A turnbuckle sets a mower's cutting height by pushing on a cross pin. Its eye has to stay near the middle of the pin's free length, or the turnbuckle stands askew and rubs at its other end.

- The pin is 9.9 mm in diameter.
- The free length between the two faces beside the eye is 24.7 mm.
- The eye is 12 mm wide and 22 mm across, and must turn freely.
- One spacer goes on each side of the eye, and the eye may wander no more than 1 mm from the middle.
- One of the faces belongs to a weldment, so some play must be left for its tolerance.
- The spacers carry only light side thrust. They get wet and are seldom greased.
- 2,000 a year, all alike.

The eye leaves 24.7 − 12 = 12.7 mm to share. Two spacers of 5.5 mm take 11 of it, so 1.7 mm of play remains for the weldment, and the eye stays within 0.85 mm of the middle.

The bore is 10.5 mm, loose enough to slip on a plated pin without reaming. The outside is 18 mm, which gives a 3.75 mm wall and a broad face against the eye, yet stays inside the eye's own 22 mm, so nothing sticks out to catch grass.

A plastic ring would do for the thrust, but grit would wear it. I turn the ring from free-cutting steel bar, face both ends and plate it with zinc. It has no front or back, so it can't be fitted wrongly.

CAD program (build123d, mm):

```python
"""Link spacer."""

from build123d import *

FRAME_X = 295
TUBE_W = 30
RAIL_X = FRAME_X - TUBE_W / 2
LINK_PIN_D = 10
END_PLAY = 0.5
CHEEK_X = 292
EYE_W = 12
LINK_SPACER = (LINK_PIN_D + 0.5, 18, CHEEK_X - RAIL_X - EYE_W / 2 - END_PLAY)
UP = (Align.CENTER, Align.CENTER, Align.MIN)


def make_sleeve(bore, outside, length):
    with BuildPart() as sleeve:
        Cylinder(outside / 2, length, align=UP)
        Hole(bore / 2)
    return sleeve.part


result = make_sleeve(*LINK_SPACER)
```
